A robot vacuum's suction chamber is open at the top and needs closing under the fan. Datum: robot centre, y forward, z up.

The chamber's rim is at z 46 and 2.5 wide. Inside, it is a half circle of radius 19.7 about (0, -97.5), widening forward to x ±39.7 at y -72. Ahead of it, the dust bin's bay has a gap in its rear wall, x ±40, from z 46 to 70.5. This must be filled flush with the bay's face, which leans from y -66.2 at the bottom to -66.5 at the top, because the bin's foam gasket presses there.

The fan's inlet is 26 across, on (0, -97.5). A foam ring, 38 outside and 28 inside, seals it. The fan's two ears sit at z 48, over screw posts that end at z 46, at (32, -85.9) and (-32, -109.1), for 2.9 screws. Suction is up to 25 kPa. Quantity: 200,000 a year.

Two openings meet at a right angle, so one L-shaped piece closes both and leaves one seam to seal. Injection-moulded ABS is stiff enough and takes adhesive well.

The plate is 2 mm thick, which fills the height between posts and fan ears. It follows the outside of the chamber's rim, so suction presses it onto its seat. Two ears 8 mm wide reach over the posts, and the fan's own screws pass through 3.2 mm holes and clamp the plate. The 26 mm hole matches the inlet.

The wall is 79.8 mm wide and rises to z 70.5, with the bay's 0.6 degree lean on its front face. It is 2.3 mm thick at the foot. Treated as a free cantilever under full suction, it sees 0.025 x 24.5² / 2 = 7.5 N mm per mm of width, and 7.5 / (2.3² / 6) = 8.5 MPa. That is low for ABS. A 1 mm radius eases the inner corner.

The part in CadQuery (millimetres):

```python
"""Fan deck."""

from math import cos, radians, sin, tan
import cadquery as cq


def polar(r, angle, centre=(0, 0)):
    return (centre[0] + r * cos(radians(angle)), centre[1] + r * sin(radians(angle)))


DRAFT = 0.6
LEAN = tan(radians(DRAFT))
WALL = 2.5
COVE = 1
CLEAR = 3.2
BIN_Y = (-65.5, 7.5)
GASKET_GAP = 1
BAY_Z = 70.5
CHAMBER_R = 20
THROAT_X = 40
FAN_DECK_Z = 46
FAN = (0, -97.5)
FAN_SCREWS = [polar(34, a, FAN) for a in (20, 200)]


def make_fan_deck():
    face, half = BIN_Y[0] - GASKET_GAP + 0.04 + LEAN * (BAY_Z - FAN_DECK_Z), THROAT_X - 0.1
    base = cq.Workplane("XY", origin=(0, 0, FAN_DECK_Z))

    # The chamber's outline under the fan, with a funnel from the dust bin's bay
    r, throat, step = CHAMBER_R + WALL, THROAT_X + WALL, BIN_Y[0] - 3.4
    right = [(r, -86 - WALL / 2), (throat, -72 - WALL / 2), (throat, step), (half, step), (half, face)]
    plate = (
        base.moveTo(-r, FAN[1])
        .threePointArc((FAN[0], FAN[1] - r), (r, FAN[1]))
        .polyline(right + [(-x, y) for x, y in right[::-1]], includeCurrent=True)
        .close()
        .extrude(2)
    )
    ears = base.center(*FAN).slot2D(2 * 34 + 8, 8, 20).extrude(2)
    wall = (
        cq.Workplane("YZ")
        .workplane(offset=-half)
        .polyline([
            (face, FAN_DECK_Z),
            (face - LEAN * (BAY_Z - FAN_DECK_Z), BAY_Z),
            (face - 2, BAY_Z),
            (face - 2.3, FAN_DECK_Z),
        ])
        .close()
        .extrude(2 * half)
    )
    deck = plate.union(ears).union(wall)

    # Inside corner between the plate and the back of the wall
    corner = cq.selectors.NearestToPointSelector((0, face - 2.3, FAN_DECK_Z + 2))
    deck = deck.edges(corner).fillet(COVE)

    holes = (
        base.pushPoints([FAN]).circle(26 / 2)
        .pushPoints(FAN_SCREWS).circle(CLEAR / 2)
        .extrude(2)
    )
    return deck.cut(holes)


result = make_fan_deck()
```
